The two side frames of a drone's undercarriage need a tie between them, which also carries the pump and the spray boom.

Measure from the middle of the rail. Each side frame has a fitting with a 16 mm socket that faces inward. The frames' tubes lie 249.9 mm either side of the middle, and each socket's floor is 9.5 mm inward of that. An upright M3 bolt crosses each socket 20 mm inward of the frame's tube, and adhesive fills the joint. Clamps for the pump sit at 16 mm, those for the boom at 101 and 215 mm, on both sides. All are bored for 5/8 inch (15.875 mm) tube.

In a hard landing the legs try to spread and pull on the rail with 750 N, while boom and pump bend it with up to 9 N m. It gets wet with fertiliser. One per drone, 100 a year.

The clamps and sockets are made for 5/8 inch tube, so what remains to choose is the alloy, the wall and the length.

I take 6061-T6 with a 1.2 mm wall. Bending gives 9 N m over 189 mm³, or 48 MPa, and the pull adds 750 N over 55 mm², or 14 MPa. That is 62 MPa against a yield of about 275, so a thicker wall would only add weight.

The tube is sawn to 480.7 mm, so it reaches both socket floors and its length sets the distance between the frames. Two 3.2 mm holes, 229.9 mm either side of the middle, take the M3 bolts. They are drilled in a jig, so that both stand upright together.

There are no other holes. Pump and boom are clamped on, which leaves the loaded middle whole. The tube is left bright, so fertiliser must be rinsed off it.

The part in FreeCAD (millimetres):

```python
"""Cross rail."""

import math
import FreeCAD as App
import Part
from FreeCAD import Vector

BOLT_HOLE = 3.2  # M3 cross bolts through tubes
TUBE_D = 15.875
TUBE_WALL = 1.2
TRACK = 640
SPLAY = 12
RUNG_Z = 340
TEE_W = 20
TEE_SEAT = 9.5
TEE_BOLT_Z = 20
SKID_Z = TEE_W / 2
RUNG_X = TRACK / 2 - (RUNG_Z - SKID_Z) * math.tan(math.radians(SPLAY))
TUBE_BORE = TUBE_D - 2 * TUBE_WALL
RAIL_L = 2 * (RUNG_X - TEE_SEAT)

start = Vector(-RAIL_L / 2, 0, 0)
axis = Vector(1, 0, 0)
rail = Part.makeCylinder(TUBE_D / 2, RAIL_L, start, axis)
rail = rail.cut(Part.makeCylinder(TUBE_BORE / 2, RAIL_L, start, axis))
# Turn the seam lines away from the bolt holes
rail.rotate(Vector(0, 0, 0), axis, 90)

for x in (RUNG_X - TEE_BOLT_Z, TEE_BOLT_Z - RUNG_X):
    rail = rail.cut(Part.makeCylinder(BOLT_HOLE / 2, 2 * TUBE_D, Vector(x, 0, -TUBE_D)))

result = rail
Part.show(result)
```
